Between the live and earthed layers of a 15 kV elbow, this part withstands 95 kV impulse and fits both bushing and cable; measure from where their axes cross. The bonded earthed skin has a bore of 50.5 mm at 104 mm toward the bushing, 49 at 26 mm, and 42 round the cable to 94 mm down, closing to 15.5 at 148 mm; behind the cable it narrows to 40 mm at 15.5 mm and is closed at 22 mm. The live insert is 37 mm across from 47 to 24.5 mm, 28 mm from 7 mm before the cable's axis to its rounded end 15 mm behind it, and 24 mm round the cable to 90 mm. The bushing, by estimates to be held against IEEE 386, has a shoulder at 107.5 mm, a 64 x 11.5 mm cuff seat outside it and a cone from 41.5 to 31 mm over 77 mm inside it, the cable's insulation measures 16.3 to 23 mm, and a test electrode 55 mm down, on the side away from the bushing, has an 18 mm disc 18 mm out and an 8 mm stem that ends 35.5 mm out, through a 25 mm opening in the skin, which also has a 3 mm filling hole opposite the cable, 7 mm behind its axis; 100,000 a year.

Any air film between the layers would discharge, so this part is injected through the filling hole into the space between skin and insert and bonds to both as it cures. Peroxide-cured EPDM, in a soft grade, insulates and still stretches over the cable.

The thinnest rubber between the layers is 5.9 mm, beside the insert's widest part. That gives 95 / (18.5 × ln(24.4/18.5)) = about 19 kV/mm at impulse. The insert's rim, rounded to only 1.4 mm, is stressed higher. Both are to be tested.

The cable bore is 15.5 mm. It squeezes the smallest cable by 0.8 mm and stretches 48% over the largest. The socket follows the bushing's cone, with polished cores so that no flash line crosses either sealed face. At the cone's own size nothing would squeeze it on to the bushing, and air left there would discharge. So the socket's cone is 1 mm smaller across all along, 40.5 to 30 mm, and stretches 2.5 to 3.3% over the bushing. The insert's bore carries the cone on, so its designer is asked to make it 1 mm smaller too: 32.25 mm at the rim, narrowing to 30 mm where the cone ends.

Outside the skin, a cuff 71 mm across leaves a 3.5 mm wall over the bushing's seat, with a small lead-in at its mouth. The test boss fills the 25 mm opening and stops at 34.5 mm, so the electrode stands 1 mm proud.

The part in FreeCAD (millimetres):

```python
"""Insulation."""

import math

import FreeCAD as App
import Part
from FreeCAD import Vector

CUFF_R, CUFF_FACE, CUFF_BACK, CUFF_ROOT = 35.5, -119, -107, -102
BARREL_R, WAIST_X, WAIST_R, TAIL_X, TAIL_R, BACK_X = 27.75, -26, 27, 18, 22, 28
WALL, BACK_WALL, CUFF_LAP, CROTCH_R = 2.5, 6, 2, 3
SPRUE_X, SPRUE_R, SPRUE_TOP = 7, 1.5, CUFF_R  # the insulation is injected through the skin's filling hole, and trimmed inside it
SHOULDER, CUFF_BORE_R = CUFF_FACE + 11.5, 32
TAPER_FOOT_R, TAPER_TIP_R, TAPER_TIP = 20.25, 15, SHOULDER + 77  # 1 mm smaller across than the bushing's cone, to squeeze out the air
LEG_R = 23.5
BAND_END = 91.5
BEAD_WIDE = 2.5
CONE_TOP = BAND_END + BEAD_WIDE
BORE_R, THROAT = 7.75, 148  # for cable insulation of 16.3 to 23.0
SCREEN_EDGE = 166  # the cable's screen ends here
CUP_RIM, CUP_END, CUP_R, DOME_START, DOME_R, DOME_END, CAGE_R, CAGE_END = -47, -24.5, 18.5, -7, 14, 15, 12, 90
CUP_NOSE, CAGE_NOSE = 1.4, 2.8
TEST_Y = -55
BOSS_R = 12.5
BOSS_TOP = 34.5
ELECTRODE_X, ELECTRODE_LONG, STEM_R, DISC_R, DISC_THICK = 18, 17.5, 4, 9, 2.5  # 1.1 pF to the insert
LEG = App.Placement(Vector(0, 0, 0), App.Rotation(Vector(0, 0, 1), -90))
TEST = App.Placement(Vector(0, TEST_Y, 0), App.Rotation())
SPRUE = App.Placement(Vector(SPRUE_X, 0, 0), App.Rotation(Vector(0, 0, 1), 90))
REACH = 250  # the socket's cut runs out this far
ELECTRODE_PLACE = App.Placement(Vector(ELECTRODE_X, TEST_Y, 0), App.Rotation())


def revolved(*outline, about=App.Placement()):
    """A round solid from points (along, radius) or (along, radius, corner radius), closed on its axis.

    A negative corner radius rounds the corner between the next line and the last line run on past the point.
    """
    points = [(outline[0][0], 0), *outline, (outline[-1][0], 0)]
    radii = [p[2] if len(p) == 3 else 0 for p in points]
    points = [Vector(p[0], p[1], 0) for p in points]
    lines, start = [], points[0]
    for i in range(1, len(points) - 1):
        corner, r = points[i], abs(radii[i])
        if r == 0:
            lines.append(Part.LineSegment(start, corner))
            start = corner
            continue
        back = (points[i - 1] - corner).normalize()
        if radii[i] < 0:
            back = back * -1
        onward = (points[i + 1] - corner).normalize()
        half = back.getAngle(onward) / 2
        setback = r / math.tan(half)
        first, last = corner + back * setback, corner + onward * setback
        crown = corner + (back + onward).normalize() * (r / math.sin(half) - r)
        lines += [Part.LineSegment(start, first), Part.Arc(first, crown, last)]
        start = last
    lines += [Part.LineSegment(start, points[-1]), Part.LineSegment(points[-1], points[0])]
    section = Part.Face(Part.Wire([line.toShape() for line in lines]))
    body = section.revolve(Vector(0, 0, 0), Vector(1, 0, 0), 360)
    body.Placement = about
    return body


def sprue():
    return revolved((DOME_R, SPRUE_R), (SPRUE_TOP, SPRUE_R), about=SPRUE)


def barrel_body():
    """The barrel with its cuff, which laps over the end of the shield."""
    lap, tail = CUFF_ROOT - CUFF_LAP, TAIL_R - WALL + 0.5
    shield_r = BARREL_R + (WAIST_R - BARREL_R) * CUFF_LAP / (WAIST_X - lap)
    return revolved(
        (CUFF_FACE, CUFF_R, 1), (CUFF_BACK, CUFF_R, 1), (CUFF_ROOT, BARREL_R + 0.3),
        (CUFF_ROOT, shield_r), (lap, BARREL_R), (lap, BARREL_R - WALL),
        (WAIST_X, WAIST_R - WALL), (TAIL_X - WALL, tail), (BACK_X - BACK_WALL, tail, 4))


def leg_body():
    """The leg's stress cone runs out on to the cable's insulation."""
    return revolved((0, LEG_R - WALL), (CONE_TOP, LEG_R - WALL), (THROAT, BORE_R), about=LEG)


def boss_body():
    return revolved((0, BOSS_R), (BOSS_TOP, BOSS_R, 1), about=TEST)


def outer_body():
    """The edges where barrel, leg and boss meet face the live insert, and are rounded."""
    body = barrel_body().fuse(leg_body())
    body = body.makeFillet(CROTCH_R, [e for e in body.Edges if isinstance(e.Curve, Part.BSplineCurve)])
    body = body.fuse(boss_body())
    crotch = [e for e in body.Edges
              if isinstance(e.Curve, Part.BSplineCurve) and e.CenterOfMass.y < TEST_Y + BOSS_R]
    return body.makeFillet(CROTCH_R, crotch)


def socket_and_cup():
    """The room for the bushing, and the insert's cup round its end."""
    rim_bore_r = TAPER_FOOT_R + (TAPER_TIP_R - TAPER_FOOT_R) * (CUP_RIM - SHOULDER) / (TAPER_TIP - SHOULDER)
    return revolved(
        (-REACH, CUFF_BORE_R + 1), (CUFF_FACE, CUFF_BORE_R + 1), (CUFF_FACE + 2, CUFF_BORE_R),  # lead-in
        (SHOULDER, CUFF_BORE_R, 2), (SHOULDER, TAPER_FOOT_R, 2),
        (CUP_RIM, rim_bore_r, -0.5),  # the mouths are live edges
        (CUP_RIM, CUP_R, CUP_NOSE), (CUP_END, CUP_R, 10), (DOME_START, DOME_R, 10), (DOME_END, DOME_R, 8))


def cable_and_cage():
    """The bore grips the cable's bare insulation, and leads to the insert's cage."""
    return revolved((SCREEN_EDGE, BORE_R), (CAGE_END, BORE_R, -1.2), (CAGE_END, CAGE_R, CAGE_NOSE), (0, CAGE_R), about=LEG)


def electrode_body():
    return revolved((0, DISC_R, 1), (DISC_THICK, DISC_R, 1), (DISC_THICK, STEM_R, 0.8), (ELECTRODE_LONG, STEM_R, 0.5),
                    about=ELECTRODE_PLACE)


insulation = outer_body().fuse(sprue())
insulation = insulation.cut(socket_and_cup().fuse(cable_and_cage()))
insulation = insulation.cut(electrode_body())

result = insulation
Part.show(result)
```
